Bread and cooked food lie on a row of identical cross wires in a grill's warming basket, 41 to a basket and 820,000 a year. Measure from the middle of the wire's floor, on its centreline. Two lengthwise 4 mm rails carry the wires near their ends; the rails' centres are 65 mm either side and 13 mm up, and they touch from below and outside. At each end of the basket, two 4 mm support wires also cross underneath, 38 mm either side of the middle. The wires stand 16 mm apart. Any one of them may have to carry 10 N alone. The basket hangs in hot smoke, touches food and gets scrubbed.

The rib is 3 mm S235 wire, bent twice in one plane. With 10 N in the middle of the 130 mm between rails, it sees 325 Nmm, or 123 MPa. At 2.5 mm it would be 212 MPa, too near the 235 MPa yield for a wire that is also heated.

The floor is 86 mm between corners. With a bend radius of 4.5 mm it stays flat to 41 mm either side, so the support wires at 38 mm meet a straight length and weld cleanly.

Each end then runs 29 mm up a slope of 38 degrees, to 18 mm above the floor, and passes 4 mm beyond the rail's contact so the weld isn't at the cut tip. These low slopes make the basket's sides; they hold flat food, but round pieces can roll over them.

At this number, a bender fed from the coil makes each rib without waste. Chrome plating follows welding.

The model, in FreeCAD:

```python
"""Rack rib."""

from math import cos, radians, sin, tan

import FreeCAD as App
import Part
from FreeCAD import Vector

RIB_D = 3
RIB_FLOOR = 43
RIB_SLOPE = 29
RIB_ANGLE = 38
RIB_R = 4.5


def polar(r, angle):
    return Vector(0, r * cos(radians(angle)), r * sin(radians(angle)))


RIB_TIP = Vector(0, RIB_FLOOR, 0) + polar(RIB_SLOPE, RIB_ANGLE)

# the bends start and end this far from the corners
setback = RIB_R * tan(radians(RIB_ANGLE / 2))
bend_start = Vector(0, RIB_FLOOR - setback, 0)
bend_mid = bend_start + Vector(0, 0, RIB_R) + polar(RIB_R, RIB_ANGLE / 2 - 90)
bend_end = Vector(0, RIB_FLOOR, 0) + polar(setback, RIB_ANGLE)


def opposite(p):
    return Vector(p.x, -p.y, p.z)


path = Part.Wire([
    Part.LineSegment(opposite(RIB_TIP), opposite(bend_end)).toShape(),
    Part.Arc(opposite(bend_end), opposite(bend_mid), opposite(bend_start)).toShape(),
    Part.LineSegment(opposite(bend_start), bend_start).toShape(),
    Part.Arc(bend_start, bend_mid, bend_end).toShape(),
    Part.LineSegment(bend_end, RIB_TIP).toShape(),
])

start = Part.makeCircle(RIB_D / 2, opposite(RIB_TIP), polar(1, -RIB_ANGLE))

result = path.makePipeShell([Part.Wire(start)], True, False)
Part.show(result)
```
